Design the soft layer between a transformer's coils and the epoxy blocks that hold their ends. Each unit has 24, so we need 7,200 a year.

Radii run from the centre of the coil's round end, along the block's middle line:
- Block seat: 60 mm wide, from 113. A lip 15 high stands at 252.
- Tab on the seat: from 157 to 189, 36 wide, corners R5, 19 high.
- Low-voltage coil: 113 to 155, in three rings 6 thick with 12 mm ducts between them. Over each pad, one 12 x 8 stick stands in each duct.
- High-voltage coil: 192 to 250, with 2 mm chamfers. Its cooling ducts, from 213 to 229, take up about 45 of the 60 mm across each pad.
- Barrier: 174 to 177. It stands on the pad beside the tab, and must stay off its groove's floor, 2 mm above the seat.

The two coils are never quite equal in height. A screw presses each block with 2.5 kN cold and an estimated 4.3 kN hot. Lower pads also carry about 1 kN of coil weight. The windings average 140 °C.

One pad has to press two coils of slightly different height, so it must give. Silicone stays elastic at 140 °C. The part is flat and of one thickness, so it is die-cut from 5 mm sheet.

- **Outline, 135 x 60 mm:** it runs from radius 113 to 248, where the outer coil's chamfer begins. That leaves 4 mm to the lip on the middle line, into which the squeezed rubber can bulge.
- **Window, 32.5 x 36.5 mm:** it clears the tab by 0.25 mm all round, so the tab locates the pad without glue. The 11.75 mm strips left on either side carry the barrier.
- **Thickness, 5 mm:** the barrier starts 3 mm above its groove's floor, which leaves room for squeeze. The lip still stands 10 mm beside the coil, and the tab 14 mm.

Between their ducts, the low-voltage coil bears on 3 × 6 × 60 + 2 × 12 × 8 = 1270 mm² and the high-voltage coil on 54 × 60 − 16 × 45 = 2520 mm². That is about 3800 mm² in all, so the worst load, 4.3 + 1 = 5.3 kN, gives about 1.4 MPa on average.

CAD program (CadQuery, mm):

```python
"""Block pad. The origin is on the block's seat, on its middle line at radius 175, and x points outward."""

import cadquery as cq

LV_R = 113
BLOCK_W = 60
BLOCK_FROM = LV_R
BLOCK_EDGE_R = 3
PAD_T, PAD_TO, PAD_PLAY = 5, 248, 0.25  # 40 Shore A, drawn as cut; the screws squeeze each pad by about 0.7
TAB_FROM = 157
TAB_TO = 189
TAB_W = 36
TAB_R = 5
PRESS_R = 175

pad = (
    cq.Workplane("XY")
    .center((BLOCK_FROM + PAD_TO) / 2 - PRESS_R, 0)
    .rect(PAD_TO - BLOCK_FROM, BLOCK_W)
    .extrude(PAD_T)
    .edges("|Z")
    .fillet(BLOCK_EDGE_R)
)
tab = (
    cq.Workplane("XY")
    .center((TAB_FROM + TAB_TO) / 2 - PRESS_R, 0)
    .rect(TAB_TO - TAB_FROM + 2 * PAD_PLAY, TAB_W + 2 * PAD_PLAY)
    .extrude(PAD_T)
    .edges("|Z")
    .fillet(TAB_R)
)

result = pad.cut(tab)
```
